On one side of a robot's wrist a fork turns about the wrist housing. This part forms the pivot there, and a fast gear shaft runs through it.

Positions are from the housing's side face, outward positive.
- Housing: bore 60 mm, 22 mm deep, with room for fixings in the face round it.
- Fork's lip seal for a 90 mm shaft: 6 to 15 mm.
- Fork's ball bearing, 90 mm bore: 21 to 34 mm. It goes on blind and must float lengthwise, as a reducer on the far side locates the fork.
- Gear shaft: two bearings 6003 (17 × 35 × 10), at −20 to −10 and 26 to 36 mm.
- A gear turns from 42 mm outward.
- The fork turns at 130°/s.
- 100 a year.

Everything here is concentric, so it is one turned sleeve. A 59.97 mm nose, 20 mm long, centres it in the housing. Outside the face it widens to a plain 89.98 mm cylinder, ground in one pass for both seal and bearing. The 0.02 mm of play lets the bearing's ring slide on blind and float.

A 4 mm cone from 87 mm leads ring and lip on. The lip rubs at only π × 0.09 × 130/360 = 0.1 m/s, but plain C45, at about 200 HB, is still too soft for it: a lip's track wants 45 HRC even at low speed, and the bearing's hard ring slides over this one on assembly. So the 89.98 mm cylinder must be induction-hardened to at least 45 HRC before it is ground.

The gear shaft's bearings sit in 35 mm seats at the two ends, 46 mm apart between centres, which keeps the shaft steady. A 31 mm bore between them forms both shoulders.

Four M5 screws on a 73 mm circle pass through the thick part. Their heads stand 5 mm above the outer face at 36 mm, which leaves 1 mm to the gear.

The part in CadQuery (millimetres):

```python
"""Pivot sleeve. z runs outward from the wrist's centre; the housing's side face is at z = 58."""

import cadquery as cq

SLIP = 0.06
SLIDING_SEAT = 0.02  # the play of a bearing's ring that goes on without a press
EDGE = 0.5
CLEARANCE = {3: 3.4, 4: 4.5, 5: 5.5, 6: 6.6, 8: 9, 10: 11, 12: 13.5, 16: 17.5, 20: 22, 24: 25}

B6003_OUTSIDE, B6003_WIDTH = 35, 10  # ball bearing 6003-2RS C4 17x35x10
B6818_D = 90  # ball bearing 6818-2RS C4 90x115x13
BODY_RIGHT = 58
SLEEVE_D = 60
SLEEVE_IN = 38
SLEEVE_OUT = 94

spigot_r = (SLEEVE_D - SLIP / 2) / 2
shoulder_r = (B6818_D - 3) / 2
seat_r = (B6818_D - SLIDING_SEAT) / 2
pocket_r = B6003_OUTSIDE / 2
bore_r = 31 / 2

result = (
    cq.Workplane("XZ")
    .polyline(
        [
            (spigot_r, SLEEVE_IN),
            (spigot_r, BODY_RIGHT),
            (shoulder_r, BODY_RIGHT),
            (seat_r, BODY_RIGHT + 4),
            (seat_r, SLEEVE_OUT),
            (pocket_r, SLEEVE_OUT),
            (pocket_r, SLEEVE_OUT - B6003_WIDTH),
            (bore_r, SLEEVE_OUT - B6003_WIDTH),
            (bore_r, SLEEVE_IN + B6003_WIDTH),
            (pocket_r, SLEEVE_IN + B6003_WIDTH),
            (pocket_r, SLEEVE_IN),
        ]
    )
    .close()
    .revolve(360, (0, 0, 0), (0, 1, 0))
)

# the square outside edges: both ends, and the bore between the bearings
result = result.faces("<Z or >Z").edges("%CIRCLE").chamfer(EDGE)
result = result.edges("%CIRCLE").edges(cq.selectors.RadiusNthSelector(0)).chamfer(EDGE)

# clearance holes for the sleeve's screws
result = (
    result.faces(">Z")
    .workplane(origin=(0, 0, SLEEVE_OUT))
    .polarArray(73 / 2, 45, 360, 4)
    .hole(CLEARANCE[5])
)
```
